Inside a drone's nacelle a frame forces all cooling air through the fuel cell. Leads have to pass that frame too, and air must not leak back round them. Four of these seals go in each aircraft, 80 a year. Datum: the middle of the lead bundle.

- The frame is 10 mm thick. Its notch is 14 mm high, with a round inner end centred on the datum, and opens outward to the rim.
- The cowl closes the notch. Halfway through the frame, its inner face is about 6 mm outboard of the datum at the bottom of the notch and 11 mm at the top. The cowl narrows toward the drone's nose, so this face comes in by about 1.4 mm from the back of the frame to its front.
- The bundle is about 7 mm across. Its leads already have their plugs on.
- The leads must be free to be taken out again.

A rigid plug would have to match every lead. Foam gives way, so one block can seal notch, cowl and leads together. I cut it by laser from 10 mm sheet, as thick as the frame.

The outline is the notch's, 13.9 mm high, which leaves room for the adhesive. The outer edge follows the cowl's curve halfway through the frame, 0.3 mm short of its inner face there. The edge is cut square while the cowl narrows toward the nose, so the closed cowl squeezes the foam's front edge by about 0.4 mm and seals along it. At the back about 1 mm stays open.

The hole is 6.6 mm for a bundle of about 7 mm, so the foam grips the leads. The plugs don't fit through it, and therefore a 0.4 mm slit runs from the hole to the outer edge. With the cowl off, the slit is opened by hand, the leads are laid in sideways, and it closes again behind them.

CAD program (build123d, mm):

```python
"""Lower lead seal. Slit foam, bonded in a notch. It grips the leads, and keeps air from running back past the stack.

X runs outboard from the nacelle's middle, Y up from the runway, and Z = 0 is halfway through the frame.
The middle of the lead bundle is at X = 59, Y = 353.
"""

import math
from build123d import *

BOND = 0.1  # glue line
COWL = 0.95
DRAFT = 2
NACELLE = [(394, 31, 411), (430, 45, 404), (480, 62, 391), (540, 74, 379), (610, 79, 374), (860, 79, 374), (950, 74, 375),
           (1030, 61, 376), (1090, 45, 376), (1130, 29, 376), (1146, 18, 376), (1153, 10, 376)]
INLET_FRAME_X = 554
FRAME = 10
STACK_Z = 375


def about(size, middle=0):
    return middle - size / 2, middle + size / 2


def faired(rows, share):
    """The row at a share of the way along a curve that passes through the rows and never overshoots them."""
    steps = [math.hypot(b[0] - a[0], max(abs(v - u) for u, v in zip(a[1:], b[1:]))) for a, b in zip(rows, rows[1:])]
    rates = [[(v - u) / h for u, v in zip(a, b)] for a, b, h in zip(rows, rows[1:], steps)]
    slopes = [rates[0], *([2 * p * q / (p + q) if p * q > 0 else 0 for p, q in zip(a, b)] for a, b in zip(rates, rates[1:])), rates[-1]]
    s, i = share * sum(steps), 0
    while i < len(steps) - 1 and s > steps[i]:
        s, i = s - steps[i], i + 1
    t, h = s / steps[i], steps[i]
    return [(1 + 2 * t) * (1 - t) ** 2 * a + t * (1 - t) ** 2 * h * p + t * t * (3 - 2 * t) * b + t * t * (t - 1) * h * q
            for a, b, p, q in zip(rows[i], rows[i + 1], slopes[i], slopes[i + 1])]


def share_at(rows, x):
    low, high = 0, 1
    for _ in range(30):
        middle = (low + high) / 2
        low, high = (middle, high) if faired(rows, middle)[0] < x else (low, middle)
    return low


def sloped(rows, share):
    a, b = faired(rows, share - 0.0005), faired(rows, share + 0.0005)
    return faired(rows, share), [(q - p) / (b[0] - a[0]) for p, q in zip(a, b)]


def cowl_row(x, wall):
    """Station, radius and centre of a nacelle, a wall inside its skin."""
    (_, radius, centre), (_, rate, rise) = sloped(NACELLE, share_at(NACELLE, x))
    top, bottom = centre + radius - wall * math.hypot(1, rise + rate), centre - radius + wall * math.hypot(1, rise - rate)
    return x, (top - bottom) / 2, (top + bottom) / 2


def cowl_arc(row, place):
    """Each half is one arc, a little short of a half circle, for draft."""
    _, radius, centre = row
    return Edge.make_three_point_arc(place(0, centre - radius), place(radius * math.tan(math.radians(45 - DRAFT / 2)), centre), place(0, centre + radius))


def cowl_outline(x, wall):
    row = cowl_row(x, wall)
    return Face(Wire([cowl_arc(row, lambda y, z: (y, z, 0)), cowl_arc(row, lambda y, z: (-y, z, 0))]))


LEAD_Y = 59
LEAD_Z = about(44, STACK_Z)
LEAD_NOTCH = 14


def lead_notch(y, z, width):
    """Open to the rim, so that a lead is laid in with its plug on."""
    return Pos(y + math.copysign(15, y), z) * Face(SlotOverall(30 + width, width, mode=Mode.PRIVATE).wire())


z = LEAD_Z[0]

with BuildPart() as seal:
    with BuildSketch():
        add(lead_notch(LEAD_Y, z, LEAD_NOTCH - BOND))
        add(cowl_outline(INLET_FRAME_X, COWL + 0.3), mode=Mode.INTERSECT)
        with Locations((LEAD_Y, z)):
            Circle(3.3, mode=Mode.SUBTRACT)
            Rectangle(30, 0.4, align=(Align.MIN, Align.CENTER), mode=Mode.SUBTRACT)
    extrude(amount=FRAME / 2, both=True)

result = seal.part
```
